A 40 kg bench chiller is tipped and rolled by a bar across its back. One of these parts holds each end of the bar; 3,000 are needed a year.

Positions count from the bar's axis: forward into the case, and up.
- Bar: 20 mm across, with an M5 thread in its end; the end face bears on this part from the chiller's middle
- Rear panel: outer face 44 mm forward, with an upright slot 2.5 mm wide from 33 mm below to 11 mm above
- Inside the case: four M4 threaded posts, 55 and 71 mm forward, each at 4 mm above and 26 mm below; their end faces lie in one upright plane, 0.5 mm inside the slot's outer edge, and this part rests on them
- A hot pipe crosses 85 mm forward
- Load: 350 N upward on the bar, half to each end
- Hands touch it, and glycol may be spilled on it

Posts and bar meet this part from opposite sides of one upright plane, so a flat plate will do. With no bend it has no hand, and the same piece serves left and right. I cut it by laser from 1.5 mm stainless 304, which bears the glycol, and tumble it because hands reach its edges.

The shank is 43 mm high, leaving 0.5 mm above and below in the slot. It keeps that height until 7 mm outside the panel, then slopes up to a nose of 10.5 mm radius that just covers the bar's end.

The weakest section runs through the first pair of screw holes, 55 mm from the bar. There the moment is 175 × 55 = 9,600 N·mm. The section less its two 4.5 mm holes has a modulus of about 320 mm³, which gives 30 MPa, far below the yield of 304.

The shank ends 79 mm from the bar's axis, 6 mm short of the hot pipe.

The part in OpenSCAD (millimetres):

```openscad
// Handle ear.

$fn = 96;

PLATE = 1.5;
FOLD = 35;
M4_CLEAR = 4.5;
M5_CLEAR = 5.5;
EAR_H = 43;
EAR_TOP = 287.5;
EAR_SCREWS = [for (y = [11, 27], z = [251, 281]) [y, z]];
BAR_Y = -44;
BAR_Z = 277;

module holes(d, places, reach = 3) {
    for (p = places)
        translate(p)
            cylinder(d = d, h = 2 * reach, center = true);
}

nose = EAR_TOP - BAR_Z;
low = EAR_TOP - EAR_H - BAR_Z;

module ear() {
    difference() {
        linear_extrude(PLATE)
            hull() {
                circle(nose);
                translate([-7 - BAR_Y, low])
                    square([FOLD + 7, EAR_H]);
            }
        holes(M5_CLEAR, [[0, 0]]);
        translate([-BAR_Y, -BAR_Z, 0])
            holes(M4_CLEAR, EAR_SCREWS);
    }
}

ear();
```
